Two upright bars carry the shelves, screen and head of a serving robot, and this part ties their feet to the steel deck. Measure from the deck's top and from the bars' common centre plane. The bars are 40 mm wide and 20 deep, stand 50 mm either side of the middle, and end 9 mm above the deck. Their outer sides have M6 threads at 35, 75 and 115 mm height. The deck offers M6 threads 27 mm behind that plane at 50 mm either side. At 92 mm behind it and 55 mm either side, the 4 mm deck has 6.6 mm holes over M6 threads in the posts that carry it. A plastic well hangs over the deck: its floor starts 73 mm behind that plane, with its underside 64 mm up, and its front wall climbs toward the bars. A shove at head height can reach 150 N before the loaded robot tips, which makes 150 N m at the deck, forward or back. Expect 2,000 a year, in a shop that cuts and folds plate but doesn't weld.

Without welding, the simplest stiff shape is a U folded from one blank: a base on the deck and a cheek outside each bar. It is 4 mm S235, laser-cut and powder coated. The cheeks stand 140 mm apart inside, which is the width over both bars, and rise 130 mm.

Each cheek takes 75 N m. Its outer screws are 80 mm apart, so each carries about 940 N sideways, which suits M6. The base runs from 14 mm in front of the bars' plane to 106 mm behind it, so the deck screws have a long lever and none sees more than about 1 kN. The cheeks are deep at the base and slope to 28 mm at the top, because the moment between cheek and bar falls off upward. The slope also passes under the well's floor, with 1 mm to spare. The inside bend radius is 4 mm, and the bars end just above it.

CAD program (CadQuery, mm):

```python
"""Spine foot. The part's z = 0 is the deck's top, -y is the front, and the bars' centre plane lies at y = -222. The heights in the constants count from the floor, 200 mm below the deck's top."""

import cadquery as cq

THIN_WALL = 2.5
CLEAR = {2: 2.4, 2.5: 2.9, 3: 3.4, 4: 4.5, 5: 5.5, 6: 6.6}
SIDES = FRONT, REAR = -1, 1
FACE_Y = {FRONT: -205, REAR: 217}  # where the plastic covers over bars and rear post face the shelves
PLATE_T = 4
DECK_Z = 196
DECK_TOP = DECK_Z + PLATE_T
POSTS = [(s * x, y) for x, y in ((55, -130), (160, 70)) for s in SIDES]
UPRIGHT = (40, 20)
UPRIGHT_X = 50
POCKET_DEPTH = 4.5
FRAME_Y = {end: FACE_Y[end] + end * (POCKET_DEPTH + THIN_WALL) for end in SIDES}
UPRIGHT_Y = FRAME_Y[FRONT] - UPRIGHT[1] / 2
UPRIGHT_OUT = UPRIGHT_X + UPRIGHT[0] / 2
FOOT_Y, FOOT_TOP, FOOT_SCREW_Z, FOOT_BOLTS = (-236, -116), 330, (235, 275, 315), [(s * 50, -195) for s in SIDES]


def spine_foot():
    """A U on the deck, whose cheeks brace the uprights."""
    half, height = UPRIGHT_OUT + PLATE_T, FOOT_TOP - DECK_TOP
    front, back = FOOT_Y

    # the cheeks' outline, with round corners, across the full width
    body = (
        cq.Workplane("YZ")
        .polyline([(front, 0), (front, height), (FRAME_Y[FRONT] + 4, height), (back, 24), (back, 0)])
        .close()
        .extrude(half, both=True)
        .edges("|X")
        .edges("not <Z")
        .fillet(5)
    )

    # the bends, with an inside radius of PLATE_T
    body = body.edges("|Y and <Z").fillet(2 * PLATE_T)
    inside = (
        cq.Workplane("XY", origin=(0, (front + back) / 2, PLATE_T))
        .box(2 * UPRIGHT_OUT, back - front + 20, height + 20, centered=(True, True, False))
        .edges("|Y and <Z")
        .fillet(PLATE_T)
    )

    deck_holes = (
        cq.Workplane("XY", origin=(0, 0, -1))
        .pushPoints(FOOT_BOLTS + POSTS[:2])
        .circle(CLEAR[6] / 2)
        .extrude(PLATE_T + 2)
    )
    upright_holes = (
        cq.Workplane("YZ")
        .pushPoints([(UPRIGHT_Y, z - DECK_TOP) for z in FOOT_SCREW_Z])
        .circle(CLEAR[6] / 2)
        .extrude(half + 1, both=True)
    )
    return body.cut(inside).cut(deck_holes).cut(upright_holes)


result = spine_foot()
```
